Eight joints on each rig share this pivot pin, which makes 240 a year. They are cylinder eyes and arm hubs at the baskets, grippers and drill feed.

Every joint has a fork with two 20 mm cheeks, 172 apart, reamed to 60. Between them turns a bushed eye or hub. In the hubs, the gap between the two bushes lies 86 to 126 from the outside of the fork. Grease has to get there from a standard M10 × 1 nipple at one end of the pin.

The worst joint is a cylinder eye, 170 wide, with 307 kN. The pin must stay still in the fork while the eye turns on it. For that, an 8 mm locking flag with a 72.4 mm hole is joined round the pin's end. Dust and water are constant, and pins are changed on site.

Bending settles the material. With the load spread over the eye, 307 kN / 2 × 53.5 mm gives 8.2 kN m at mid-span, or about 390 MPa in a 60 mm bar. That is beyond S355, so the pin is 42CrMo4, quenched and tempered, which yields at 650 MPa in this size. At the mouth of the grease's cross hole the stress is some 2.5 times as high, near 1000 MPa, if the mouth lies in the plane of bending. It must be kept off the side that the worst load puts in tension. Shear is mild: 56 MPa in each of two planes.

It is turned to 59.8, which slides through the reamed cheeks. The head, 72 × 12, fits the flag's hole and stands 4 proud of it, which leaves an edge for the weld. 42CrMo4 cracks beside a cold weld, so the head is preheated to about 300 °C, welded with low-hydrogen filler and cooled slowly. At the other end a groove for a 60 mm circlip begins 212.5 from the head and leaves 0.5 of end play.

The nipple's thread is in the head, where it can be reached. A 9 mm hole runs down the axis, and a 5 mm cross hole leaves it 92 from the head, inside the gap between the bushes. It opens to one side only. The flag must be welded on with its bolt hole opposite that mouth: when a cylinder pushes with 307 kN, the mouth then lies in compression or near the neutral axis. A full pull, 211 kN, can still bring about 670 MPa of tension there, so the mouth's edge must also be rounded by 1 mm and polished, which the model doesn't show.

The model, in build123d:

```python
"""Pin 60x212."""

import math
from collections import namedtuple
from build123d import *

STEER_ARM = 190
TIE_ARM = 400
STEER_BASE_X = 300
ROOT_GAP, WIDE, NARROW, SLIM, LUG_T, ROOT_T = 464, 242, 172, 104, 20, 30
PIN_PLAY = 0.2
END_PLAY = 0.5
PIN_HEAD = 12
LEAD_IN = 1
LUG_H = 70
GREASEWAY = 92
CIRCLIPS = {30: (28.6, 1.5), 40: (37.5, 1.75), 60: (57, 2), 80: (76.5, 2.5)}  # DIN 471: groove, thickness
BOOM_PIVOT = (-300, 860)
PITCH_BASE = (200, 200)
PITCH_LUG = (2250, -390)
Stage = namedtuple("Stage", "w h tail mouth tail_t")
TIP_PIN, LEVEL_BASE, LEVEL_LUG = (5090, -420), (4760, -330), (-20, -980)
SEAT_PIVOT = (740, 300)
SEAT_BASE = (-245, 180)
SEAT_CRANK = (-152, -217)
SIDE_PIN = 260
SIDE_BASE = (-70, 260)
TILT_BASE = (670, -240)
TILT_LUG = (50, -240)
JAW_PIVOT = (250, 205)
JAW_BASE = (165, -190)
JAW_TAIL = (-76, -48)
SWING_BASE = (-965, 320)
SWING_EYE = (0, 350)
SWIVEL_BAY = WIDE + LUG_T
SWIVEL_GAP = ROOT_GAP + SWIVEL_BAY
ARM_PIVOT = (360, 2500)
LIFT_BASE = (420, 2080)
LIFT_LUG = (1300, -300)
ARM_OUTER = Stage(260, 340, -150, 2800, 20)
FEED_PIVOT = (20, 940)
FEED_TILT_BASE = (-330, 250)
FEED_TILT_LUG = -400
STEADY_PIVOT = (30, 350)
STEADY_DROOP = 19
STEADY_BASE = tuple(Vector(STEADY_PIVOT) + Vector(SIDE_BASE).rotate(Axis.Z, -STEADY_DROOP))[:2]  # where the third gripper's cylinder is pinned
CROWD_BASE = (200, 150)
Fork = namedtuple("Fork", "plane at pin grip way")
ROOT_GRIP, WIDE_GRIP, NARROW_GRIP, SLIM_GRIP = ROOT_GAP + 2 * ROOT_T, WIDE + 2 * LUG_T, NARROW + 2 * LUG_T, SLIM + 2 * LUG_T
FORKS = {
    "boom root": Fork(Plane.XZ, BOOM_PIVOT, 80, ROOT_GRIP, -70),
    "pitch base": Fork(Plane.XZ, PITCH_BASE, 80, ROOT_GRIP, 135),
    "pitch lug": Fork(Plane.XZ, PITCH_LUG, 80, NARROW + 2 * ROOT_T, 60),
    "tip": Fork(Plane.XZ, TIP_PIN, 60, WIDE_GRIP, 150),
    "level base": Fork(Plane.XZ, LEVEL_BASE, 60, WIDE_GRIP, 30),
    "level lug": Fork(Plane.XZ, LEVEL_LUG, 60, NARROW_GRIP, 35),
    "seat pivot": Fork(Plane.XZ, SEAT_PIVOT, 60, WIDE_GRIP, 180),
    "seat base": Fork(Plane.XZ, SEAT_BASE, 60, WIDE_GRIP, 90),
    "seat crank": Fork(Plane.XZ, SEAT_CRANK, 60, NARROW_GRIP, 0),
    "side pin": Fork(Plane.XY, (SIDE_PIN, 0), 60, NARROW_GRIP, 120),
    "side base": Fork(Plane.XY, (SIDE_PIN + SIDE_BASE[0], SIDE_BASE[1]), 40, NARROW_GRIP, -90),
    "lug": Fork(Plane.XZ, (0, LUG_H), 40, SLIM_GRIP, -90),
    "tilt pin": Fork(Plane.XZ, (0, 0), 40, NARROW_GRIP, -60),
    "tilt lug": Fork(Plane.XZ, TILT_LUG, 40, NARROW_GRIP, 60),
    "tilt base": Fork(Plane.XZ, TILT_BASE, 40, SLIM_GRIP, 15),
    "jaw pivot": Fork(Plane.XY, JAW_PIVOT, 40, WIDE_GRIP, -90),
    "jaw base": Fork(Plane.XY, JAW_BASE, 40, WIDE_GRIP, 15),
    "jaw tail": Fork(Plane.XY, JAW_TAIL, 40, NARROW_GRIP, 135),
    "pedestal": Fork(Plane.XY, (0, 0), 80, SWIVEL_GAP + 2 * ROOT_T, 180),
    "swing base": Fork(Plane.XY, SWING_BASE, 60, WIDE_GRIP, 135),
    "swing eye": Fork(Plane.XY, SWING_EYE, 60, WIDE_GRIP, -45),
    "arm root": Fork(Plane.XZ, ARM_PIVOT, 80, ROOT_GRIP, -90),
    "lift base": Fork(Plane.XZ, LIFT_BASE, 80, ROOT_GRIP, 120),
    "lift lug": Fork(Plane.XZ, LIFT_LUG, 80, ARM_OUTER.w + 2 * ROOT_T, 45),
    "feed pivot": Fork(Plane.XZ, FEED_PIVOT, 60, NARROW_GRIP, -105),
    "feed tilt base": Fork(Plane.XZ, FEED_TILT_BASE, 40, NARROW_GRIP, 0),
    "feed tilt lug": Fork(Plane.XZ, (FEED_TILT_LUG, 0), 40, SLIM_GRIP, 30),
    "steady pivot": Fork(Plane.XZ, STEADY_PIVOT, 60, NARROW_GRIP, -90),
    "steady base": Fork(Plane.XZ, STEADY_BASE, 40, NARROW_GRIP, 90),
    "crowd base": Fork(Plane.XZ, CROWD_BASE, 40, SLIM_GRIP, -135),
    "drum": Fork(Plane.XZ, (0, 0), 40, NARROW_GRIP, -90),
    "steering base": Fork(Plane.XY, (STEER_BASE_X, -STEER_ARM), 40, SLIM_GRIP, 90),
    "steering arm": Fork(Plane.XY, (0, -STEER_ARM), 40, SLIM_GRIP, -90),
    "tie arm": Fork(Plane.XY, (0, -TIE_ARM), 40, SLIM_GRIP, 90),
}
X = Vector(1, 0, 0)
Z = Vector(0, 0, 1)


def polar(r, degrees):
    return r * math.cos(math.radians(degrees)), r * math.sin(math.radians(degrees))


def outline(corners):
    """A face wrapped anticlockwise round sharp corners (u, v) and arcs (u, v of the centre, radius; negative if hollow)."""
    rounds = [(Vector(c[0], c[1]), c[2] if len(c) > 2 else 0) for c in corners]
    with BuildSketch() as face:
        if len(rounds) == 1:
            with Locations(rounds[0][0]):
                Circle(rounds[0][1])
        else:
            pairs = list(zip(rounds, rounds[1:] + rounds[:1]))
            normals = [math.degrees(math.atan2((b - a).Y, (b - a).X) - math.acos((r - s) / (b - a).length)) for (a, r), (b, s) in pairs]
            with BuildLine():
                for k, ((a, r), (b, s)) in enumerate(pairs):
                    sweep = (normals[k] - normals[k - 1]) % (360 if r > 0 else -360)
                    if r:
                        ThreePointArc(*[a + polar(r, normals[k - 1] + sweep * f) for f in (0, 0.5, 1)])
                    Line(a + polar(r, normals[k]), b + polar(s, normals[k]))
            make_face()
    return face.sketch


def turned(profile, plane=Plane.XY):
    """A profile of (radius, height) revolved about the plane's normal."""
    with BuildPart() as part:
        with BuildSketch(Plane(plane.origin, plane.x_dir, -plane.y_dir)):
            add(outline(profile))
        revolve(axis=Axis(plane.origin, plane.z_dir))
    return part.part


def bar(start, way, length, d):
    with BuildPart() as part:
        with BuildSketch(Plane(start, z_dir=way)):
            Circle(d / 2)
        extrude(amount=length)
    return part.part


d = 60
grip = 212

(groove, clip), r, seat = CIRCLIPS[d], (d - PIN_PLAY) / 2, -grip - END_PLAY
end = seat - 9
with BuildPart() as part:
    add(turned([(0, end), (r - LEAD_IN, end), (r, end + LEAD_IN), (r, seat - clip - 0.15), (groove / 2, seat - clip - 0.15), (groove / 2, seat), (r, seat),
                (r, 0), (d / 2 + 6, 0), (d / 2 + 6, PIN_HEAD - 1), (d / 2 + 5, PIN_HEAD), (0, PIN_HEAD)]))
    if any((fork.pin, fork.grip) == (d, grip) for fork in FORKS.values()):
        add(bar((0, 0, PIN_HEAD), -Z, 12, 10), mode=Mode.SUBTRACT)  # M10 x 1 for a DIN 71412 nipple
        add(turned([(0, -GREASEWAY - 6.7), (4.5, -GREASEWAY - 4), (4.5, 0), (0, 0)]), mode=Mode.SUBTRACT)
        add(bar((-r, 0, -GREASEWAY), X, r, 5), mode=Mode.SUBTRACT)

result = part.part
```
